- Keeps dust and splashes out of a robot arm's wiring pocket, under a cover that is opened for service.
- Cover: flat underneath, 68.6 across, with four M2.5 screws on a 60 circle at 45, 135, 225 and 315°.
- Its seat in the arm: a flat ring from 53 to 69 diameter, 1.4 deep on the arm's midline. The arm's face slopes away to both sides, where the seat is only 0.8 deep.
- The cover's rim is 1.9 high and should stand no more than 1 mm above the arm's face.
- The pocket inside the seat holds a cable plug, 19 × 12, whose corners lie up to 20 mm from the centre. It must stay within reach.
- Needed: 1,500 a year.

Cover and seat are both flat, so a flat ring of NBR cut from sheet seals them. It needs no groove in either part.

I take 0.5 mm sheet, squeezed to about 0.4. With the seat 1.4 deep, the cover's rim would stand 1.9 + 0.4 − 1.4 = 0.9 mm above the arm's face on the midline, but 1.9 + 0.4 − 0.8 = 1.5 mm at the sides, 0.5 over the limit. Thinner sheet can't mend that, as the bare cover would stand 1.1 mm there. So I ask the arm's designer to cut the seat and its screw holes 0.6 deeper, which makes the seat 2.0 deep on the midline and 1.4 at the sides. The rim then stands 1.9 + 0.4 − 2.0 = 0.3 mm above the face on the midline and 1.9 + 0.4 − 1.4 = 0.9 mm at the sides. The cover comes 0.6 nearer the plug and still clears it by 0.3 mm; under the seat, 1.5 mm of the arm's metal remains over the tunnel by which the cable leaves the pocket. The gasket is the same for either depth.

The ring is as large as the cover, 68.6, and drops into the seat with it. Its bore is 50, so it covers the whole width of the seat and leaves the plug free. Four 3 mm holes pass the M2.5 screws. Outside them 2.8 mm of rubber remains, and that unbroken band keeps water at the rim from the screw holes. Water can also come down past the screw heads; the 2 mm of rubber on the seat between holes and pocket stops it there.

Nothing but the screws limits the squeeze, so they need a set torque.

The model, in build123d:

```python
"""Large gasket."""

from functools import cache
from build123d import *

class Sizes:
    """A named set of sizes."""

    def __init__(self, **sizes):
        self.__dict__.update(sizes)


CAP_HEAD = {2: 3.8, 2.5: 4.5, 3: 5.5, 4: 7}  # ISO 4762
SINK = 0.1
TAP_LEAD = 0.8  # thread past a screw's tip
DOWEL = 3
GAP, RIM = 0.3, 1  # half the running gap at a seam, and the bare rim on each side of it
MOUTH = GAP + RIM
GROOVE = 0.3
CLEAR = 1.5  # a link is bored this far past the widest parts of its module, so that they lie near no cored wall
COLLAR_PIN = Sizes(d=3, thread=2, long=6, sunk=0.2, angles=(15, 135, 285))  # pull dowels, tight in the module and a slip fit in the link: they carry a collar's load, and fit in one position only
SKIRT = 2.5
CUP_BOSS = 2.4
RING_NUT = Sizes(nose=1.2, short=0.3, slots=6, slot=3, deep=1.5)  # clamps the output bearing's outer ring, and stays short of the circular spline
WEB, BEARING_LIP, NOSE_WALL = 1.5, 0.8, 1.2  # the motor housing's front wall; its bearing stands in a nose inside the wave generator
BALL_BEARINGS = {"6802": ((15, 24, 5), 18), "6702": ((15, 21, 4), 17.6), "6701": ((12, 18, 4), 14.6)}  # sizes, and where the rings part
PLATE = 2.5
PLATE_SPIGOT = 1
SPRING_ROOM = 0.6
PLATE_LIP = 0.9
STANDOFF = 10
PLATE_SCREW = 2.5
BOARD = 1.6
DRIVE, WRIST_DRIVE = Sizes(name="Drive board", d=56, thick=BOARD), Sizes(name="Wrist drive board", d=49, thick=1.2)
CAP_PLAY = 0.4
GASKET = 0.5
CAP_ANGLES = (45, 135, 225, 315)
POST = 6.5


class Module(Sizes):
    """One size of joint, with the levels of its stack from the seam back."""

    def __init__(self, **sizes):
        super().__init__(**sizes)
        (self.front_bearing, self.front_race), (self.motor_bearing, self.motor_race) = (BALL_BEARINGS[name] for name in self.motor_bearings)
        self.nose = self.front_bearing[1] + 2 * NOSE_WALL
        self.collar = MOUTH + self.lip + self.band
        self.screw_z = self.collar - self.band / 2
        self.bearing_z = -GAP - self.seal[2]
        self.cup_z = self.bearing_z - self.bearing[2]
        self.motor_z = self.cup_z - self.cup[1] - 0.5
        self.spline_z = self.motor_z + self.spline
        self.nut_z = self.spline_z + RING_NUT.short
        self.thread_z = self.cup_z - RING_NUT.nose + 0.5
        self.nut_core = round(self.nut[0] - 1.08 * self.nut[1], 1)
        self.front_z = self.motor_z - WEB
        self.nose_z = self.front_z + self.front_bearing[2] + BEARING_LIP
        self.stator_z = self.front_z - 0.5
        self.stack_z = self.stator_z - (self.stator[2] - self.stack) / 2
        self.end_z = self.stator_z - self.stator[2] - 0.4 - PLATE_SPIGOT
        self.plate_z = self.end_z - PLATE
        self.rear_z = self.plate_z + PLATE_LIP + SPRING_ROOM
        self.board_z = self.plate_z - STANDOFF
        self.seat_depth = SKIRT + 0.5 - self.motor_z
        self.bore_depth = CLEAR + (self.board.thick - self.board_z if self.board is WRIST_DRIVE else PLATE_SCREW - self.plate_z)
        self.wave_z = self.cup_z - CUP_BOSS - self.tube_flange[1] - 0.6
        self.recess_z = self.wave_z + 0.8 + self.hub_screw[1]
        self.collar_thread = self.collar_screw[1] - (self.d - self.seat) / 2 + GROOVE + SINK + TAP_LEAD
        self.pin_depth = COLLAR_PIN.long - (self.d - self.seat) / 2 + GROOVE + COLLAR_PIN.sunk + 0.2
        self.tie_thread = self.tie[1] - self.tie_z + self.motor_z + TAP_LEAD
        self.spot_face = self.cap_circle - POST - 0.5
        self.tie_counterbore = CAP_HEAD[self.tie[0]] + 0.5
        self.link_start = 90 + 180 / self.link_screws
        self.link_dowels = (90, 270 - 360 / self.link_screws)
        self.floor_z = self.flange + self.floor


LARGE = Module(name="Large", d=80, seat=73, wall=4, lip=2, band=7, collar_screw=(3, 8), rated=60, peak=107, speed=180, ratio=100, gear_size=20,
               seal=(35, 45, 4), bearing=(30, 55, 10), race=41.5, bearing_name="RB3010", nut=(57, 0.75), cup=(51, 18), cup_boss=34, spline=7.5, spline_dowel=DOWEL, gear=70,
               tie=(3, 30), tie_circle=65, tie_z=-7.7, hub_screw=(4, 25), hub_screws=8, hub_circle=22, hub_dowel=24, tube_flange=(30, 5), recess=31,
               flange=9.5, spigot=11.3, link_screw=3, link_screws=12, link_circle=46, floor=3.5, cap=69, cap_circle=60,
               motor_bearings=("6802", "6802"), shaft_bore=10.6, shaft_flat=6.9, stator=(36, 60, 21), stack=15, rotor=(26, 35), torque=0.8, clutch=(4, 2.7, 300), board=DRIVE,
               grams=Sizes(bearing=120, spline=85, cup=42, wave=68, stator=188, rotor=49))


def on_circle(d, z, angles, down=False):
    """Places on a bolt circle, looking up, or down."""
    return [Rot(0, 0, a) * Pos(d / 2, 0, z) * Rot(180 * down, 0, 0) for a in angles]


@cache
def make_gasket(s):
    """Under the cap."""
    with BuildPart() as part:
        with BuildSketch():
            Circle((s.cap - CAP_PLAY) / 2)
            Circle(s.cap_circle / 2 - 5, mode=Mode.SUBTRACT)
            with Locations(on_circle(s.cap_circle, 0, CAP_ANGLES)):
                Circle(1.5, mode=Mode.SUBTRACT)
        extrude(amount=GASKET)
    return part.part


result = make_gasket(LARGE)
```
